When a motor loses power, its brake clamps this turning part between two flat steel faces and so holds the shaft.

- Torque to hold: 4.5 N m, with a clamping force of 354 N, also after the surface has glazed.
- The faces are 6.15 mm apart when the brake is open; 0.15 mm of that must be air.
- Screw heads and notches in the steel begin 29.2 mm from the axis.
- It slides on a steel hub with 22 straight-flanked teeth: pitch diameter 22 mm, 23 over the tips, 20.5 at the roots, flanks at 30°, tooth 1.49 mm wide at the pitch circle. At both ends of the hub the teeth are chamfered, from 22.6 mm across down to 21 mm at the end face.
- It must find the hub's teeth unseen, with the hub turning slowly.
- The brake room is at about 100 °C and is dry.
- 20,000 a year.

A phenolic (bakelite) lining gives a friction of about 0.35 and stands 100 °C, so the whole disc is made of it, with no steel carrier. It is hot-pressed, faced on both sides to 6.0 mm, because thickness sets the air gap, and then broached.

The outside is 58 mm, just inside the screw heads. Each face is relieved by 0.5 mm within 46 mm, which moves the contact out to a mean radius of 26 mm. Torque is 2 × 0.35 × 354 × 0.026 = 6.4 N m; glazed to 0.28, it is 5.2.

The spline matches the hub's teeth with 0.08 mm of play, about 0.4° of turn. At 6.4 N m the flanks carry 582 N on some 95 mm², or 6 MPa, which the lining can bear. A 45° mouth at both ends of the bore guides the disc on to the hub.

The part in CadQuery (millimetres):

```python
"""Friction disc. Faced on both sides, because its thickness sets the brake's gap; the spline is broached."""

import math
import cadquery as cq

LINING_D, LINING_IN, LINING_T, LINING_RELIEF, LINING_STOCK = 58, 46, 6, 0.5, 0.3
SPLINE_D = 22
SPLINE_TEETH = 22
SPLINE_FLANK = 30
SPLINE_TIP = 0.5
SPLINE_ROOT = 0.75
SPLINE_LEAD = 0.8


def tan(degrees):
    return math.tan(math.radians(degrees))


def spun(point, degrees):
    """A point of the xy plane, turned about the axis."""
    c, s = math.cos(math.radians(degrees)), math.sin(math.radians(degrees))
    return (point[0] * c - point[1] * s, point[0] * s + point[1] * c)


def spline_corners(over, under):
    """Teeth with straight flanks, reaching over and under the pitch circle. One stands on x."""
    half = lambda h: math.pi * SPLINE_D / SPLINE_TEETH / 4 - h * tan(SPLINE_FLANK)
    tooth = [(SPLINE_D / 2 + h, side * half(h)) for h, side in ((-under, -1), (over, -1), (over, 1), (-under, 1))]
    return [spun(corner, k * 360 / SPLINE_TEETH) for k in range(SPLINE_TEETH) for corner in tooth]


DISC_SPLINE = spline_corners(SPLINE_ROOT, SPLINE_TIP)
DISC_MOUTH = LINING_RELIEF + SPLINE_LEAD + 0.1  # where the lead-in meets the moulded bore

top, bore = LINING_T + LINING_STOCK, SPLINE_D / 2 - SPLINE_TIP - 0.1
mouth = bore + DISC_MOUTH - LINING_RELIEF

disc = (
    cq.Workplane("XZ")
    .polyline([
        (mouth, LINING_RELIEF),
        (LINING_IN / 2 - LINING_RELIEF, LINING_RELIEF),
        (LINING_IN / 2, 0),
        (LINING_D / 2 - top * tan(1), 0),
        (LINING_D / 2 - LINING_STOCK * tan(1), LINING_T),
        (LINING_IN / 2, LINING_T),
        (LINING_IN / 2 - LINING_RELIEF, LINING_T - LINING_RELIEF),
        (mouth, LINING_T - LINING_RELIEF),
        (bore, LINING_T - DISC_MOUTH),
        (bore + 0.06, DISC_MOUTH - 0.06),
    ])
    .close()
    .revolve(360, (0, 0, 0), (0, 1, 0))
)

broach = cq.Workplane("XY").polyline(DISC_SPLINE).close().extrude(LINING_T)

result = disc.cut(broach)
```
